- Closes the electronics case on a drone's leg and keeps rain and spray out.
- Datum: middle of the case's open face, which is 84 x 112 with 4 mm corners.
- Four posts at (±37, ±51), 5 across, stand 1 mm above the rim and take 2.2 mm thread-forming screws, 6.5 long, to a depth of 7.
- A foam strip 1.4 wide lies on the rim all round. It is 1.5 thick when free and must be pressed to 1, also midway between the posts.
- The lid is opened for service with a screwdriver.
- Nothing stands in front of it.
- 40 a year.

The foam only seals if the lid stays straight over the 102 mm between two posts, so stiffness decides the material. At the same thickness, sintered nylon would bow some 40 times as far as aluminium (about 1.7 against 70 GPa).

I use 2 mm 5052-H32, laser-cut, tumbled and anodised. It is a plain flat sheet with the case's outline, 84 x 112 mm and 4 mm corners, so no edge overhangs to catch a cable.

Four 2.6 mm holes pass the screws. With 2 mm of lid under the head, a 6.5 mm screw still bites 4.5 mm into its post. The sheet lands on the posts, which fix the foam at 1 mm, so the lid needs no rim or step of its own.

The foam does not guard the screw holes: they lie 2.3 mm inside it, and rain would creep under bare heads and into the case. So I bed each head in silicone sealant, afresh every time the lid is closed. It is a neutral-cure one, as the vinegary kind corrodes aluminium and copper.

The model, in build123d:

```python
"""Logger lid. z = 0 is its underside, which lies on the posts, 1 mm above the case's rim."""

from build123d import *

CLEAR = {2.2: 2.6, 2.5: 2.9, 2.9: 3.3, 3: 3.4, 4: 4.5, 5: 5.5}
SIDES = (1, -1)
LOGGER_W = 84
LOGGER_Z = (105, 217)
LOGGER_LID = 2
LID_SCREWS = [(s * 37, t * 51) for s in SIDES for t in SIDES]
CUT = Mode.SUBTRACT

with BuildPart() as lid:
    with BuildSketch():
        RectangleRounded(LOGGER_W, LOGGER_Z[1] - LOGGER_Z[0], 4)
        with Locations(*LID_SCREWS):  # inside the foam, so the heads are bedded in sealant
            Circle(CLEAR[2.2] / 2, mode=CUT)
    extrude(amount=LOGGER_LID)

result = lid.part
```
